Design the input gear that sits on a servo motor's shaft and drives a robot's shoulder reducer. All lengths are from the motor's mounting face. The motor shaft is 35 mm in diameter and ends at 62 mm, with a shoulder at 5 mm, a 10 × 8 × 56 mm key sunk 5 mm into it, and an M10 thread in its end. Three spur gears of 63 teeth, module 1.5, stand round the axis at 60.75 mm centres and occupy 90 to 108 mm. The torque is 22 N m rated and 56 N m at peak, at up to 2,000 rpm in grease. The yearly need is 100. The shop's smallest hob for this module is 32 mm in diameter.

The centre distance settles the teeth: 2 × 60.75/1.5 − 63 = 18. They run from 89 to 110 mm, so they overlap the spur gears at both ends.

Gear and hub are one piece of 16MnCr5, turned, keyed, hobbed, case-hardened and ground in the bore. The hub is 56 mm across, which leaves 7 mm over the keyway. An M10 screw through an 11 mm hole pulls it against the motor's shoulder.

The hob decides the neck. Its 16 mm radius must run out past the teeth before it meets the hub, so the hub stops at 72 mm, 17 mm short of them, and its corner has a 3 mm chamfer. The neck is 23 mm in diameter, just under the 23.25 mm root. It is also the weakest section: with the 11 mm hole, 56 N m gives about 25 MPa of shear.

The part in CadQuery (millimetres):

```python
"""Shoulder gear shaft."""

import math
import cadquery as cq

CLEAR = {3: 3.4, 4: 4.5, 5: 5.5, 6: 6.6, 8: 9, 10: 11, 12: 13.5, 20: 22}
BIG = {"shaft": 35, "shaft_l": 62, "collar": 5, "key": (10, 8, 56, 5), "end_screw": 10}
SHOULDER_RV = {"module": 1.5, "sun": 18}  # first stage of an RV reducer
BACKLASH = 0.06
SHOULDER_SHAFT = {
    "module": SHOULDER_RV["module"], "teeth": SHOULDER_RV["sun"],
    "hub": 56, "hub_end": 72, "neck": 23, "start": 89, "end": 110,  # lengths from the motor's face
}
HOB_RELIEF = 3  # the hubs' chamfer, which lets a 32 mm hob run out


def polar(r, deg):
    return r * math.cos(math.radians(deg)), r * math.sin(math.radians(deg))


def teeth(module, count, z0, z1):
    """Involute teeth of 20 degrees, the first on +X."""
    pitch = module * count / 2
    base, root, tip = pitch * math.cos(math.radians(20)), pitch - 1.25 * module, pitch + module
    roll = lambda r: math.tan(a := math.acos(min(base / r, 1))) - a
    half = lambda r: math.degrees((math.pi * module / 2 - BACKLASH * module) / (2 * pitch) + roll(pitch) - roll(r))
    middle = 0.58 * base + 0.42 * tip
    outline = cq.Workplane("XY", origin=(0, 0, z0)).moveTo(*polar(root, -half(base)))
    for k in range(count):
        at = 360 * k / count
        outline = (
            outline.lineTo(*polar(base, at - half(base)))
            .threePointArc(polar(middle, at - half(middle)), polar(tip, at - half(tip)))
            .threePointArc(polar(tip, at), polar(tip, at + half(tip)))
            .threePointArc(polar(middle, at + half(middle)), polar(base, at + half(base)))
            .lineTo(*polar(root, at + half(base)))
            .threePointArc(polar(root, at + 180 / count), polar(root, at + 360 / count - half(base)))
        )
    return outline.close().extrude(z1 - z0)


def keyway_top(shaft, key):
    """From the axis to the floor of a hub's keyway, DIN 6885."""
    return shaft / 2 - key[3] + key[1] + 0.3


def make_gear_shaft(g, motor, lead=0.5):
    collar, shaft_l, start, end = motor["collar"], motor["shaft_l"], g["start"], g["end"]
    hub = (
        cq.Workplane("XY", origin=(0, 0, collar))
        .circle(g["hub"] / 2)
        .extrude(g["hub_end"] - collar)
        .edges("<Z").chamfer(lead)
        .edges(">Z").chamfer(HOB_RELIEF)
    )
    neck = cq.Workplane("XY", origin=(0, 0, g["hub_end"])).circle(g["neck"] / 2).extrude(start - g["hub_end"])

    # The blank stands 1 mm proud of the teeth, so its chamfers bevel only their tips
    blank = (
        cq.Workplane("XY", origin=(0, 0, start))
        .circle(g["module"] * (g["teeth"] + 2) / 2 + 1)
        .extrude(end - start)
        .edges("%CIRCLE").chamfer(lead + 1)
    )
    gear = teeth(g["module"], g["teeth"], start, end).intersect(blank)

    # Motor shaft's bore, relief and end screw's hole, with their chamfers
    top = keyway_top(motor["shaft"], motor["key"])
    bore, recess, screw = motor["shaft"] / 2, top + 0.2, CLEAR[motor["end_screw"]] / 2
    relief = shaft_l + 4
    hollow = (
        cq.Workplane("XZ")
        .polyline([
            (0, collar),
            (bore + lead, collar),
            (bore, collar + lead),
            (bore, shaft_l - lead),
            (bore + lead, shaft_l),
            (recess, shaft_l),
            (recess, relief),
            (screw + lead, relief),
            (screw, relief + lead),
            (screw, end - lead),
            (screw + lead, end),
            (0, end),
        ])
        .close()
        .revolve(360, (0, 0), (0, 1))
    )
    keyway = cq.Workplane("XY", origin=(0, 0, collar)).box(
        top, motor["key"][0], shaft_l - collar, centered=(False, True, False)
    )
    return hub.union(neck).union(gear).cut(hollow).cut(keyway)


result = make_gear_shaft(SHOULDER_SHAFT, BIG)
```
